A sensing sleeve has a rotary joint round the operator's upper arm. Your part is the turning ring inside its bearing. It joins the bearing to the tube beyond, and his arm goes through it: 350 mm girth, flexed and in a shirt.

Zero is the bearing's rear face, positive toward the hand, in mm.
- Bearing: bore 120.65, from 0 to 6.35; its inner race is 2.9 thick.
- Nylon tube: socket of 121.05 bore, from 6.35 to 15.85.
- Potentiometer wiper: bore 123.89, from -2.5 to -0.3; it turns with the ring.
- Felt seal: 119.85 to 123.85 diameter, fixed, with its free face at -2.2. It rubs on the ring and should be squeezed by no more than 0.5.

The hand may push 150 N sideways, 0.45 m beyond the ring. Skin and sweat touch it. Two a year.

The arm sets the bore and the bearing sets the outside, so the wall between them has to be thin. At 1.6 mm the bore is 117.45 mm, which passes 369 mm of girth against the 350 asked.

Turned from 6061-T6 tube, the ring stays round at that wall, and anodising protects it from sweat.

At the rear a rim stands 1.6 mm proud of the bearing's bore. It does three jobs. Its front face locates the inner race, and at 1.6 mm it touches nothing beyond that race. Its edge carries the wiper. Its back runs on the felt and squeezes it by 0.4 mm.

The plain barrel slides through the bearing and 9 mm into the tube's socket, and is bonded in both. The push tilts the joint with 150 × 0.45 m = 68 N·m, which shears the socket's bond at 68,000 / (π × 60.3² × 9) = 0.7 MPa. A 1 mm chamfer at the rear of the bore keeps an edge off his arm.

The model, in CadQuery:

```python
"""Biceps inner ring. z points toward the hand; the bearing's rear face, the brief's zero, lies at z = -2.35."""

import cadquery as cq

RACE = 6.35  # width and depth of every ring bearing
BONDED = 0.02  # play of a bearing that is bonded in its seat
BREAK = 0.4  # chamfer of turned edges
SLEEVE_BORES = (177.8, 152.4, 120.65, 152.4, 114.3, 114.3, 88.9)
SLEEVE_RACE_TOP = 4
TRACK_W = 3
SLEEVE_RING_WALL = 1.6
SOCKET_END = 13
SLEEVE_RACE_Z = SLEEVE_RACE_TOP - RACE
TRACK_Z = SLEEVE_RACE_Z - TRACK_W


def sleeve_inner_ring(bore):
    """The felt seal runs on its back."""
    r, seat, back = bore / 2, (bore - BONDED) / 2, TRACK_Z + 0.4
    inner, outer = r - SLEEVE_RING_WALL, r + SLEEVE_RING_WALL
    return (
        cq.Workplane("XZ")
        .polyline([
            (inner, back),
            (outer, back),
            (outer, SLEEVE_RACE_Z),
            (seat, SLEEVE_RACE_Z),
            (seat, SOCKET_END),
            (inner, SOCKET_END),
        ])
        .close()
        .revolve(360, (0, 0, 0), (0, 1, 0))
        .edges(cq.selectors.RadiusNthSelector(-1)).chamfer(BREAK)
        .faces("<Z").edges(cq.selectors.RadiusNthSelector(0)).chamfer(1)
        .faces(">Z").edges("%CIRCLE").chamfer(min(BREAK, (seat - inner) / 4))
    )


bore = SLEEVE_BORES[2]

result = sleeve_inner_ring(bore)
```
